This is the ring-shaped lid round the foot of a robot's lamp tower. It closes the gap between tower and body, and lifts off over the finished tower. Heights are from the top face of the deck that it rests on.

- Deck: 443 mm across, with four M4 threads on a 400 mm circle.
- Body skin: 466 mm outside, 460 mm inside, top edge 5 mm below the deck's face.
- Tower foot: a ring 295.5 mm across and 5 mm high, with a greased 4 mm O-ring round it, centred 2.5 mm up.
- Tower plates, 300 mm across, must pass through the lid.
- Disinfectant runs down the tower and must not get in at its foot.
- Outer edge rounded, screw heads flush.

50 a year.

Fifty a year doesn't pay for a mould, so the lid is routed from 12 mm ABS sheet and painted.

Most of it is a 4 mm skin lying on the deck. The full 12 mm remains only at the rim, which hangs 8 mm below the skin. Inside, the rim fits round the deck with 0.5 mm of play and centres the lid. Outside, a spigot 459 mm across enters the body skin, and a shoulder above it leaves a 1 mm seam. The top edge is rounded to 8 mm.

The hole is 302 mm across, so the tower plates pass with 1 mm all round. It leaves 3.25 mm for the 4 mm O-ring, a squeeze of 19% with the lid centred. The rim's play alone would let that fall to 6% on one side and rise to 31% on the other, but the countersunk screws draw the lid to the middle as they are tightened. Uncompressed, the O-ring is 303.5 mm across and would catch on a square edge. A 30 degree cone therefore opens the underside of the hole to 304 mm and presses the ring in as the lid goes down. Four countersunk M4 screws hold it.

The part in CadQuery (millimetres):

```python
"""Base top. It lifts off over the tower, so that the drum, the body's skin, can follow it. Its upper face lies on z = 0, 4 mm above the deck's."""

import math
import cadquery as cq

DRUM_R, DRUM_T = 233, 3
TOP_T, TOP_SKIN, SHOULDER_R = 12, 4, 8
TOP_RIM_R = 222  # the rim is centred on the deck
TOP_SCREW_R = 200
COVER_PLAY = 0.5
PLATE_D = 300
CLEAR = {3: 3.4, 4: 4.5, 5: 5.5, 6: 6.6, 8: 8.4, 10: 10.5, 12: 12.5}
CSK_D = {3: 6.72, 4: 8.96}  # ISO 10642


def spot(bearing, radius):
    return radius * math.sin(math.radians(bearing)), -radius * math.cos(math.radians(bearing))


def circle_of(radius, count, first=0):
    return [spot(first + k * 360 / count, radius) for k in range(count)]


TOP_SCREWS = circle_of(TOP_SCREW_R, 4, 45)
TOP_HOLE_R, TOP_SPIGOT_R = PLATE_D / 2 + 2 * COVER_PLAY, DRUM_R - DRUM_T - COVER_PLAY
TOP_LEAD_IN, TOP_LEAD_ANGLE = 1, 30  # this cone squeezes the foot seal as the top goes on
TOP_LEAD_L = TOP_LEAD_IN / math.tan(math.radians(TOP_LEAD_ANGLE))

top = (
    cq.Workplane("XZ")
    .polyline([(TOP_HOLE_R, 0), (TOP_HOLE_R, TOP_LEAD_L - TOP_SKIN), (TOP_HOLE_R + TOP_LEAD_IN, -TOP_SKIN), (TOP_RIM_R, -TOP_SKIN), (TOP_RIM_R, -TOP_T), (TOP_SPIGOT_R, -TOP_T),
               (TOP_SPIGOT_R, -SHOULDER_R), (DRUM_R, -SHOULDER_R), (DRUM_R, 0)])
    .close()
    .revolve(360, (0, 0), (0, 1))
    .faces(">Z").edges(cq.selectors.RadiusNthSelector(-1)).fillet(SHOULDER_R - 0.01)
    .faces(">Z").workplane(origin=(0, 0, 0))
    .pushPoints(TOP_SCREWS)
    .cskHole(CLEAR[4], CSK_D[4], 90, depth=TOP_T)
)

result = top
```
